When a robot's shoulder joint overruns its travel, a dog on the arm strikes this block. Two are used, one for each direction.
Measure from the flat floor of a milled step in an aluminium casting, and from the struck face:
- an M4 thread in the floor, 14.5 mm behind the struck face;
- the step's upright heel, 20 mm behind it, which can take the push, and which meets the floor in a 3 mm radius;
- the dog, which meets the face from about 2.5 mm above the floor upward, over a width of some 15 mm;
- the arm, which at the stop passes about 9 mm above the floor near the face and 10.8 mm over the screw, whose head may be as low as 2.2 mm.

The push is 1.5 kN, with shock. The block is visible and handled, in dry indoor air. Needed: 2,000 a year.

A hard blow on a small face calls for steel: C45, milled from a sawn block and nickel plated against rust, as it stays in view.

The block is 20 mm long, so it fills the space between struck face and heel and passes the 1.5 kN straight into the casting. The single M4 screw then only holds it down. It is 16 mm wide, enough for the dog's full contact.

The height has two levels. The nose is 8 mm high, which gives the dog about 5.5 mm to strike and still passes under the arm. The tail is 6.5 mm, because the rear block's screw head adds 2.2 mm and the arm is 10.8 mm up: 2.1 mm remains. A short ramp with a 5 mm radius at its foot joins tail and nose. The heel's lower edge has a 3 mm chamfer, which clears the step's 3 mm radius. Both edges of a 2 mm chamfer would foul it by 0.17 mm, and the block couldn't lie flat on the floor and bear on the heel. The 3.5 mm of upright face left above the chamfer, 16 mm wide, takes the push at 27 MPa.

CAD program (FreeCAD, mm):

```python
"""Stop block. The origin is the screw's axis on the step's floor; z points up, and the struck face lies at x = 14.5."""

import math

import FreeCAD as App
import Part
from FreeCAD import Vector

CLEAR = {2: 2.4, 2.5: 2.9, 3: 3.4, 4: 4.5, 5: 5.5, 8: 9}
STOP = (20, 16, 8)
STOP_NOSE = 14.5
STOP_GRIP = 6.5  # its tail, under the screw

heel = STOP_NOSE - STOP[0]
chamfer = 3  # clears the radius at the foot of the step's heel
fillet = 5
slope = math.atan2(STOP[2] - STOP_GRIP, 8.5 - 5)
tangent = fillet * math.tan(slope / 2)


def at(x, z):
    return Vector(x, -STOP[1] / 2, z)


arc_start = at(5 - tangent, STOP_GRIP)
arc_middle = at(
    5 - tangent + fillet * math.sin(slope / 2),
    STOP_GRIP + fillet * (1 - math.cos(slope / 2)),
)
arc_end = at(5 + tangent * math.cos(slope), STOP_GRIP + tangent * math.sin(slope))

outline = Part.makePolygon([
    arc_end,
    at(8.5, STOP[2]),
    at(STOP_NOSE, STOP[2]),
    at(STOP_NOSE, 0),
    at(heel + chamfer, 0),
    at(heel, chamfer),
    at(heel, STOP_GRIP),
    arc_start,
])
arc = Part.Arc(arc_start, arc_middle, arc_end).toShape()
side = Part.Face(Part.Wire(outline.Edges + [arc]))
stop = side.extrude(Vector(0, STOP[1], 0))

screw_hole = Part.makeCylinder(CLEAR[4] / 2, STOP_GRIP + 2, Vector(0, 0, -1))
stop = stop.cut(screw_hole)

result = stop
Part.show(result)
```
